- Draws up and delivers samples and reagents, and carries the electrical signal that finds the liquid's surface.
- Datum: the lower end of its holder, whose 1.65 mm hole grips it from 0 to 16 mm up.
- Top: must end 85 mm above the datum, where a supply tube of 1 mm bore butts against it. An O-ring of 1.5 mm bore seals round it at 81 mm; the needle is pushed up through it at each change.
- Bottom: receives a nozzle, 0.8 mm outside, which enters 5 mm and projects 10 mm.
- Vessels are up to 75 mm deep; the holder must stay 5 mm or more above their rims.
- A side touch of 0.1 N at its lower end may move that end 0.5 mm at most.
- Serum, salt, dilute acid.
- 400 a year.

Reach comes first. The needle extends 75 mm below its holder, and the nozzle adds 10 mm, so the holder stays 10 mm above the rim of a 75 mm vessel. With 85 mm above the datum, the tube is 160 mm long.

The outside is 1.6 mm: it enters the holder's hole with 0.05 mm for the joint and stretches the O-ring slightly. The wall of 0.35 mm leaves a 0.9 mm bore, which takes the nozzle with 0.1 mm for brazing and nearly matches the supply tube.

Stiffness: 0.1 x 75³ / (3 x 193,000 x 0.29) = 0.25 mm, half of what is allowed.

316 stainless steel resists serum and salt and conducts the signal. I use hard-drawn tube for straightness, cut square, rounded at its top edge and then passivated.

The top end's outer edge has a radius of 0.2 mm: a sharp edge, 1.6 mm across, would cut the 1.5 mm O-ring as it is pushed through. The radius narrows the end to 1.2 mm and leaves 0.1 mm of the wall flat against the supply tube, whose bore is 1 mm.

The part in CadQuery (millimetres):

```python
"""Probe needle. z = 0 is its lower end, 75 below the datum; PROBE_TIP and NEEDLE_TOP are heights in the machine."""

import cadquery as cq

PROBE_TIP = 170
NEEDLE_D = 1.6
NEEDLE_WALL = 0.35
NEEDLE_TOP = 340
NOZZLE_OUT = 10
TOP_R = 0.2  # leads the top end through the O-ring
d = NEEDLE_D
wall = NEEDLE_WALL
length = NEEDLE_TOP - PROBE_TIP - NOZZLE_OUT

needle = (
    cq.Workplane("XY")
    .circle(d / 2)
    .extrude(length)
    .faces(">Z")
    .edges()
    .fillet(TOP_R)
    .faces(">Z")
    .workplane()
    .hole(d - 2 * wall)
)

result = needle
```
